A tube boom of 30 mm diameter is clamped under each wing of a drone. I want a fairing round the clamps.

Datum: the boom's axis, y aft, z up. The wing's flat underside is at z 16.1 at 26.5 inboard of the axis, and rises 0.7° outboard; its leading edge is at y -127, with the underside curving up towards it. An opening in the wing, 49 wide from y -43 to 118, has to be covered. Two clamp caps, 43 wide and 36 long, are centred at y -20 and 95. They reach down to z -18, with 9 mm chamfers at 45° along both lower edges, are 3 thick below the boom, and may be tapped. Motor leads come down beside the boom between y 11 and 64, out to 24.6 from the axis. They enter it there and run inside it to both its ends, past the caps. A tail piece, 36 across, follows at y 211.5.

Air load is under 1 N. The boom, with its 1.5 wall, mustn't turn in its clamps; it may be drilled from below. Rain, -20 to 45 °C. 120 a year, two for each aircraft.

With almost no load, shape and weight decide. A trough with a changing section and a curved rim prints well in PA12 at 120 a year, with a 1.4 mm wall, and is then painted.

The leads set the width. At 53 mm outside, the inner face is 25.1 from the axis, just clear of their 24.6, and the rim laps the wing's opening by 2 mm on each side. Ahead and astern it narrows to 35 and 36, close round the boom and level with the tail piece. The rim follows the wing's underside, up into the curve near the leading edge. The gap is 0.3 mm on the inboard side, and 0.95 outboard, where the wing has risen by 0.65.

The trough's floor is at z -19.1 inside and rises to -16.6 at the rear end, so without a drain rain would stand 2.5 mm deep in it. A 4 mm hole through the floor at y 37, between the caps, lets it out.

Inside, two round pads, 12 across, seat on the clamp caps at z -18. An M3 × 6 screw through each, its head sunk 0.8 mm in a seat 6.5 across, passes 1.7 mm of pylon and 3 of cap. That leaves 1.3 for the boom's 1.5 mm wall, drilled 3.2, so the same two screws hold the fairing and pin the boom.

The seats set the tips' depth. With the heads on the plain floor, M3 × 8 screws would stand 1 mm inside the boom, where they can chafe through the motor leads, and M3 × 6 would reach only 0.5 into its wall.

The part in CadQuery (millimetres):

```python
"""Pylon."""

import math
import cadquery as cq

CLEAR = {3: 3.4, 4: 4.5, 5: 5.5, 6: 6.6}  # clearance holes

NOSE_RISE, TRAILING_EDGE = 0.042, 2.8
WING_ROOT, WING_DIHEDRAL, WING_LE, WING_Z = 240, 0.7, -127, 388
WING_PLAN = [(WING_ROOT, WING_LE, 385), (1875, WING_LE, 232), (1920, -122, 223), (1965, -106, 203), (2005, -78, 172), (2040, -38, 130), (2070, 12, 78), (2090, 55, 35), (2100, 76, 14)]
# y, z, diameter, wall, from x, to x
MAIN_SPAR = (-20, 418, 35, 1.3, WING_ROOT + 1, 900)
REAR_SPAR = (95, 409, 20, 0.8, WING_ROOT + 1, 900)
# x, leading edge y, chord, z of the base line: at the root, at the skin's end, then through the tip
WING_ROWS = [(x, y, chord, WING_Z + (x - WING_ROOT) * math.tan(math.radians(WING_DIHEDRAL))) for x, y, chord in WING_PLAN]
WING_THICKNESS = 0.14  # of the chord
BOOM_X = 768
BOOM_Z = 378
CAP_H = 18
PYLON_PEG = 3  # M3; the tips of the pylon's screws stand in the boom's wall and clock it
PYLON_SEAT = (6.5, 0.8)  # diameter and depth; it sinks the heads of M3 x 6 screws, whose tips stay clear of the leads in the boom
PYLON = [(-117, 17.5, 17.5, 17), (-85, 22.5, 19.5, 15.5), (-45, 26.5, 20.5, 14), (120, 26.5, 20.5, 14), (170, 22.5, 19.5, 15.5), (211, 18, 18, 17.5)]  # y, half width, depth, corner radius
PYLON_END = 272
PYLON_DRAIN = (37, 4)  # y and diameter; at the lowest part of the floor


def foil_heights(chord, thickness, flat, s):
    """Underside and top of the section at the fraction s of the chord."""
    depth = 10 * thickness * chord * (0.2969 * math.sqrt(s) - 0.126 * s - 0.3516 * s**2 + 0.2843 * s**3 - 0.1036 * s**4) + TRAILING_EDGE * s  # NACA four-digit thickness
    low = NOSE_RISE * chord * max(1 - math.sqrt(s / 0.3), 0) ** 2.5 if flat else -depth / 2
    return low, low + depth


def panel_row(rows, x):
    """Leading edge, chord and base line at x."""
    root, end = rows[:2]
    return [a + (b - a) * (x - root[0]) / (end[0] - root[0]) for a, b in zip(root[1:], end[1:])]


def pylon_body(inset, past=0):
    sections = []
    for k, (y, half, depth, radius) in enumerate(PYLON):
        offset = -y + past * ((k == 0) - (k == len(PYLON) - 1))
        section = cq.Sketch().rect(2 * (half - inset), 70).vertices().fillet(radius - inset).reset()
        sections.append(section.moved(cq.Location(cq.Vector(0, inset - depth + 35, offset))))
    return cq.Workplane("XZ").placeSketch(*sections).loft(ruled=True)


edge, chord, base = panel_row(WING_ROWS, BOOM_X - PYLON[2][1])

# its rim follows the wing's underside
rim = [(edge + s * chord, base + foil_heights(chord, WING_THICKNESS, True, s)[0] - BOOM_Z - 0.3) for s in (0.02, 0.04, 0.07, 0.12, 0.2, 0.3)]
above_rim = (
    cq.Workplane("YZ")
    .spline(rim)
    .lineTo(PYLON_END, rim[-1][1])
    .lineTo(PYLON_END, 70)
    .lineTo(rim[0][0], 70)
    .close()
    .extrude(30, both=True)
)

screws = [(0, spar[0]) for spar in (MAIN_SPAR, REAR_SPAR)]
cap = cq.Workplane("XY", origin=(0, 0, -CAP_H)).pushPoints(screws)
floor = cq.Workplane("XY", origin=(0, 0, -PYLON[2][2]))

pylon = (
    pylon_body(0)
    .cut(pylon_body(1.4, 1))
    .cut(above_rim)
    .union(cap.circle(6).extrude(-2))
    .cut(floor.pushPoints(screws).circle(CLEAR[PYLON_PEG] / 2).extrude(4, both=True))
    .cut(floor.pushPoints(screws).circle(PYLON_SEAT[0] / 2).extrude(PYLON_SEAT[1]))
    .cut(floor.pushPoints([(0, PYLON_DRAIN[0])]).circle(PYLON_DRAIN[1] / 2).extrude(4, both=True))
)

result = pylon
```
